An air cylinder's tail eye hangs on a 30 mm pin between two welded bosses, whose faces are each 98 mm from the eye's centre. The eye is 25 mm wide with a 70 mm head, and holds a 50 mm ball that is 37 mm wide. One part on each side must keep the ball central. It must also stop the barrel from rolling on the ball by more than about 2 degrees, because two bars pass close beside it, yet leave the eye free to swing about the pin. The cylinder is already in place when these parts go in from the side, before the pin. The bosses' spacing varies a little with welding. Yearly need: 240.

A plain sleeve would centre the ball but let the barrel roll, so I give the sleeve a shallow cup that reaches over the ball toward the eye. Its 58 mm rim stops 0.5 mm short of the eye's face. That is 1 mm for both sides together, and the 0.2 mm of play at the ball only shifts it from one side to the other. One side of each cup has to be open, as shown below, and there the rim bears only 18.1 mm from the barrel's axis. Even if both sleeves turn their openings to the worst place, the barrel can roll at most 1 / (2 x 18.1), or 1.6 degrees.

The cup is 5.7 mm deep and 46 mm in bore. A closed cup couldn't get past the ball from the side, so one side is milled open, 44 mm wide. At the rim's level the ball measures 42.7 mm and slips through.

The rest is a 40 mm sleeve with a 30.2 mm bore. Turned S235 will do, as the cylinder's force goes through the pin. The plain end is faced at assembly to suit the welded bosses, and has 1 mm of metal for that: the sleeve is made 86 mm long overall, and the nominal spacing takes 85 mm. If it were made to 85 mm, then with both bosses 0.5 mm too wide the barrel could roll 3.2 degrees.

The model, in CadQuery:

```python
"""Anchor spacer. The cup slides over the ball by its mouth; the plain end is faced to suit the welded boss.
z = 0 is the cup's floor, 18.7 mm from the eye's centre; z points toward the boss."""

import cadquery as cq

BODY_GAP = 98
PIN_D = 30
SPACER_D = 40
LUG_GAP = 37.4
ROD_EYE = dict(bore=30, ball=50, wide=37, eye=25, head=70, reach=110, neck=40, flats=41, thread=27, deep=51)  # ISO 8139
CUP_D, CUP_BORE, CUP_MOUTH, CUP_FLOOR, CUP_PLAY = 58, 46, 44, 5, 0.5  # the anchor spacers' cups stand close to the tail eye's faces, and keep the barrel from rolling
CUP_DEEP = (LUG_GAP - ROD_EYE["eye"]) / 2 - CUP_PLAY
FACING = 1  # spare metal on the plain end, faced off at assembly

lead = 0.5  # lead-in chamfer
length = BODY_GAP - LUG_GAP / 2 + FACING
cup_r, spacer_r = CUP_D / 2, SPACER_D / 2
cup_bore_r, bore_r = CUP_BORE / 2, (PIN_D + 0.2) / 2

# Half section of a turned piece along z.
outside = [
    (cup_r - lead, -CUP_DEEP),
    (cup_r, -CUP_DEEP + lead),
    (cup_r, CUP_FLOOR - lead),
    (cup_r - lead, CUP_FLOOR),
    (spacer_r, CUP_FLOOR),
    (spacer_r, length - lead),
    (spacer_r - lead, length),
]
inside = [
    (bore_r + lead, length),
    (bore_r, length - lead),
    (bore_r, lead),
    (bore_r + lead, 0),
    (cup_bore_r, 0),
    (cup_bore_r, -CUP_DEEP + lead),
    (cup_bore_r + lead, -CUP_DEEP),
]

sleeve = cq.Workplane("XZ").polyline(outside + inside).close().revolve(360, (0, 0), (0, 1))
mouth = (
    cq.Workplane("XY")
    .box(CUP_D, CUP_MOUTH, CUP_DEEP, centered=(False, True, False))
    .translate((0, 0, -CUP_DEEP))
)

result = sleeve.cut(mouth)
```
